This part is the middle of a servo motor's body. It holds the wound core and joins the two end shields.

Datum: front joint face, motor axis. The rear joint face is at 57.5 mm. Each shield has an 86 mm bore, 5 mm deep, to centre on, and both joints must keep out oil mist. The shields are 96 mm square with 18 x 18 mm hollows at the corners; stay flush with them. Only the rear shield's top, which carries a connector, stands 1 mm higher. Four M5 screws pull the shields together and pass lengthwise at (43, -20.5) and the three points 90° apart from it.

The core is 81.1 mm across and 52 mm long, and starts at 3.5 mm. Its winding's ends are 79.4 mm across. The core must not turn under 10.5 Nm with the core at 115 °C and this part at 105 °C. The rear bearing puts 15 Nm of bending on the front joint. We need 20,000 a year.

The section is the same all along, so I extrude it in 6063-T6, with the screw holes and a 6 mm void in each lobe, then saw it and turn the ends.

The core is shrunk into an 81.0 mm bore. From 20 °C the shell outgrows it by 81 x (85 x 23.4 - 95 x 12) x 10⁻⁶ = 0.07 mm, which leaves 0.03 mm of the 0.1 mm. At these sizes even that grips with more than 100 Nm. But an H7 bore may be 0.035 mm wider, which would use it all up, so the core is shrunk in with heat-resistant retaining compound. Alone, the compound would bear 10,500 / (π x 81 x 52 x 40.5) = 0.02 MPa of shear, which is very little, so no key is needed. An 80 mm bore in front leaves a ledge that stops the core and still lets the winding through. The screw holes leave 4.4 mm of wall towards the bore and 2.25 mm towards the outside.

At each end a spigot of 85.93 mm is 4.5 mm long, short of the seat's floor, so the joint faces meet. Its groove squeezes a 1.5 mm O-ring to 1.15 mm. Under the rear groove only 1.35 mm of wall is left, but the core ends before it.

CAD program (CadQuery, mm):

```python
"""Stator shell."""

import cadquery as cq

HALF = 48                      # shaft height, and half the body's width
LOBE = 30                      # half width of the flats between the corner hollows
HOLLOW_R, EDGE_R = 8, 3
FRONT_L = 29
SHELL_L = 57.5
SHELL_AT = FRONT_L
TIE = (43, -20.5)              # four tie screws, like a pinwheel
CLEAR = {2: 2.4, 3: 3.4, 4: 4.5, 5: 5.5}
GROOVE_W = 2
GROOVE_DEEP = 1.15
SPIGOT_L = 4.5
GROOVE_AT = 0.8
SHELL_SPIGOT_D, REAR_SPIGOT_D, COVER_PILOT_D = 86, 66, 83
SLIP = {SHELL_SPIGOT_D: 0.07, REAR_SPIGOT_D: 0.05, COVER_PILOT_D: 0.1}    # off each spigot's diameter
LEAD = 0.5
STACK_AT = SHELL_AT + 3.5
STACK_D = 81
STACK_SHOULDER_D = 80
SHELL_VOID = (42.3, 24.3)
SHELL_VOID_D = 6


def pinwheel(point):
    x, y = point
    return [(x, y), (-y, x), (-x, -y), (y, -x)]


def turned(profile):
    """A profile of (r, z), revolved about z."""
    return cq.Workplane("XZ").polyline(profile).close().revolve(360, (0, 0, 0), (0, 1, 0))


def spigot(diameter, shoulder, way):
    """(r, z) of a spigot with its O-ring groove, from its shoulder to its tip."""
    r = (diameter - SLIP[diameter]) / 2
    root = diameter / 2 - GROOVE_DEEP
    steps = [(r, 0), (r, GROOVE_AT), (root, GROOVE_AT), (root, GROOVE_AT + GROOVE_W), (r, GROOVE_AT + GROOVE_W), (r, SPIGOT_L - LEAD), (r - LEAD, SPIGOT_L)]
    return [(radius, shoulder + way * z) for radius, z in steps]


def body():
    """The body: a square with its four corners hollowed."""

    def outermost(edge):
        centre = edge.Center()
        return max(abs(centre.x), abs(centre.y)) > HALF - 1

    return (
        cq.Workplane("XY")
        .rect(2 * HALF, 2 * LOBE)
        .extrude(SHELL_L)
        .union(cq.Workplane("XY").rect(2 * LOBE, 2 * HALF).extrude(SHELL_L))
        .edges("|Z")
        .filter(lambda edge: not outermost(edge))
        .fillet(HOLLOW_R)
        .edges("|Z")
        .filter(outermost)
        .fillet(EDGE_R)
    )


def shell_bore():
    """(r, z) of the seat into which the stack is shrunk, from the rear."""
    r, stop, end = STACK_D / 2, STACK_AT - SHELL_AT, SHELL_L + SPIGOT_L
    return [(r + 0.3, end), (r, end - 1), (r, stop), (STACK_SHOULDER_D / 2, stop), (STACK_SHOULDER_D / 2, -SPIGOT_L)]


ties = cq.Workplane("XY").pushPoints(pinwheel(TIE)).circle(CLEAR[5] / 2).extrude(SHELL_L)
voids = cq.Workplane("XY").pushPoints(pinwheel(SHELL_VOID)).circle(SHELL_VOID_D / 2).extrude(SHELL_L)
shell = body().cut(ties).cut(voids)

for shoulder, way in ((0, -1), (SHELL_L, 1)):
    outside = spigot(SHELL_SPIGOT_D, shoulder, way)
    shell = shell.union(turned([(0, shoulder), *outside, (0, outside[-1][1])]))

bore = shell_bore()
shell = shell.cut(turned([(0, bore[0][1]), *bore, (0, bore[-1][1])]))

result = shell
```
